At the front right corner of a bench robot, the end of a hollow front panel and the raw end of the base's side wall are open to view and to fingers. One part closes both. x is from the centre line, y forward from the side wall's end, z from the bench.

- The panel ends at x 206. Its outline in y/z runs through 17.3/150.8, 66.5/56.3, 66.5/39.3 and 45/20.8, with each of these corners rounded by 5.
- It has M3 threads, 8 deep, at y/z 15.5/133.6, 58.8/52.9 and 15.5/25.8.
- The side wall's end reaches x 237 and z 150.8, with a corner radius of 22.
- A cross plate covers that end from y 0 to 6, up to x 233, z 23.5 to 147.5. Its top corner has a radius of 18.
- The corner gets knocked in transport; flux and glue are wiped off it.
- 200 a year.

The part joins a sloping wedge to an upright shoulder, both hollow. Moulding gives that in one piece, and ABS takes knocks. Flux and wet glue come off it with a cloth damp with isopropyl alcohol. Acetone dissolves ABS, so the robot's manual must forbid it. Walls are 2.5, with 0.6° of draft; only the bottom is 2, to stay clear of the cross plate's lower edge.

The wedge repeats the panel's outline and is 9 wide. The shoulder is 12 deep, which leaves 12 - 2.5 - 6 = 3.5 in front of the cross plate. It stands 1 outside the side wall and about 0.5 above it, so small errors between the two don't show as a step. Its front edge is chamfered by about 2, where knocks land.

Three posts, 8.2 across, reach back to the panel's end and carry the screws' pull straight into it. The heads are sunk 5.5 from the outer face. That leaves 3.5 of plastic under them, and an M3x10 gets 6.5 of thread.

CAD program (FreeCAD, mm):

```python
"""Right corner cap, in its place on the robot. Here y runs to the rear, so what the brief counts forward is negative."""

import math
import FreeCAD as App
import Part
from FreeCAD import Vector

LEFT = Vector(-1, 0, 0)
CLEARANCE = {2.5: 2.9, 3: 3.4, 4: 4.5, 5: 5.5, 6: 6.6}
COUNTERBORE = {2.5: 4.8, 3: 6, 4: 8, 5: 9.5}
DRAFT, SHELL = 0.6, 2.5  # of the mouldings
BASE_HALF = 237
DECK = 150.8
SHOULDER_R = 22
PANEL_HALF = 206
PANEL_BOTTOM = 20.8
PANEL_LEAN = 27.5
PANEL_Y, CREASE_Z, STRIP_Z, CHIN_Y = -66.5, 56.3, 39.3, -45
PANEL_PORTS = [(-15.5, 133.6), (-58.8, 52.9), (-15.5, 25.8)]
WEDGE_T, CORNER_T = 9, 12
SLANT = math.tan(math.radians(DRAFT))


def counterbored(at, along, m, wall, head):
    """Drafted cutters for a screw's head and shank, from the mouth of each hole."""
    r, wide = CLEARANCE[m] / 2, COUNTERBORE[m]
    shapes = []
    for p in at:
        shapes.append(Part.makeCone(wide / 2 + SLANT * head, wide / 2, head, p, along))
        shapes.append(Part.makeCone(r + SLANT * (wall - head), r, wall - head, p + along * head, along))
    return shapes


def outline(corners, inset=0, height=0):
    """Edges through anticlockwise corners (x, y), or (x, y, radius) where they are rounded, all moved in by inset."""
    points = [Vector(c[0], c[1], height) for c in corners]
    bends = []
    for i, corner in enumerate(corners):
        before = (points[i] - points[i - 1]).normalize()
        after = (points[(i + 1) % len(points)] - points[i]).normalize()
        half = before.getAngle(after) / 2
        inward = Vector(-before.y - after.y, before.x + after.x, 0).normalize()
        tip = points[i] + inward * (inset / math.cos(half))
        if len(corner) == 3:
            radius = corner[2] - inset
            reach = radius * math.tan(half)
            bends.append([tip - before * reach, tip + inward * (radius / math.cos(half) - radius), tip + after * reach])
        else:
            bends.append([tip])
    edges = []
    for bend, following in zip(bends, bends[1:] + bends[:1]):
        if len(bend) == 3:
            edges.append(Part.Arc(*bend).toShape())
        edges.append(Part.makeLine(bend[-1], following[0]))
    return edges


def drafted(corners, length):
    """Extrudes a (y, z) outline of a moulding to the right from the panel's end, narrowing the way it goes."""
    root, end = outline(corners), outline(corners, length * SLANT, length)
    faces = [Part.Face(Part.Wire(root)), Part.Face(Part.Wire(end))]
    for a, b in zip(root, end):
        if isinstance(a.Curve, Part.Circle):
            faces.append(Part.makeRuledSurface(a, b))
        else:
            p = [v.Point for v in a.Vertexes]
            q = [v.Point for v in b.Vertexes]
            faces.append(Part.Face(Part.makePolygon([p[0], p[1], q[1], q[0], p[0]])))
    solid = Part.makeSolid(Part.makeShell(faces))
    # x, y, z of the outline become y, z, x
    solid.Placement = App.Placement(Vector(PANEL_HALF, 0, 0), App.Rotation(Vector(1, 1, 1), 120))
    return solid


def boss(root, way, d, length):
    """A moulded post, d across at its free end."""
    return Part.makeCone(d / 2 + length * SLANT, d / 2, length, root, way)


def corner_skin(inset):
    """A wedge that closes the front panel, and a shoulder that closes the side and hides the cross plate."""
    outer, top, low = BASE_HALF + 1 - inset, DECK + 0.5 - inset, PANEL_BOTTOM + 0.8 * inset
    lean = math.radians(PANEL_LEAN)
    slope = lambda z: PANEL_Y + inset / math.cos(lean) + (z - CREASE_Z) * math.tan(lean)
    nose = [
        (slope(DECK - inset), DECK - inset),
        (PANEL_Y + inset, CREASE_Z - inset * math.tan(lean / 2)),
        (PANEL_Y + inset, STRIP_Z + 0.4 * inset),
        (CHIN_Y + 0.5 * inset, low),
    ]
    wedge = [*((*corner, 5 - inset) for corner in nose), (inset, low), (inset, DECK - inset)]
    side = [(inset - CORNER_T, low), (inset, low), (inset, top), (inset - CORNER_T, top)]
    front = [
        (PANEL_HALF - 1, low - 1),
        (outer, low - 1),
        (outer, top - 0.2, SHOULDER_R + 1 - inset),
        (PANEL_HALF - 1, top + 0.1),
    ]
    skin = Part.Face(Part.Wire(outline(front))).extrude(Vector(0, 0, CORNER_T))
    skin.Placement = App.Placement(Vector(0, inset, 0), App.Rotation(Vector(1, 0, 0), 90))
    rim = [
        e for e in skin.Edges
        if e.CenterOfMass.y < inset - CORNER_T + 0.01 and e.CenterOfMass.x > PANEL_HALF and e.CenterOfMass.z > low
    ]
    skin = skin.makeChamfer(2.2 - 0.6 * inset, rim)
    skin = skin.common(drafted(side, BASE_HALF + 2 - PANEL_HALF))
    return skin.fuse(drafted(wedge, WEDGE_T - inset)).removeSplitter()


def make_right_corner_cap():
    skin, room = corner_skin(0), corner_skin(SHELL)
    cap = skin.cut(room)
    bosses = [boss(Vector(PANEL_HALF + WEDGE_T - 1, y, z), LEFT, 8.2, WEDGE_T - 1) for y, z in PANEL_PORTS]
    cap = cap.multiFuse(bosses).removeSplitter()
    screws = [Vector(PANEL_HALF + WEDGE_T, y, z) for y, z in PANEL_PORTS]
    for tool in counterbored(screws, LEFT, 3, WEDGE_T, 5.5):
        cap = cap.cut(tool)
    return cap


result = make_right_corner_cap()
Part.show(result)
```
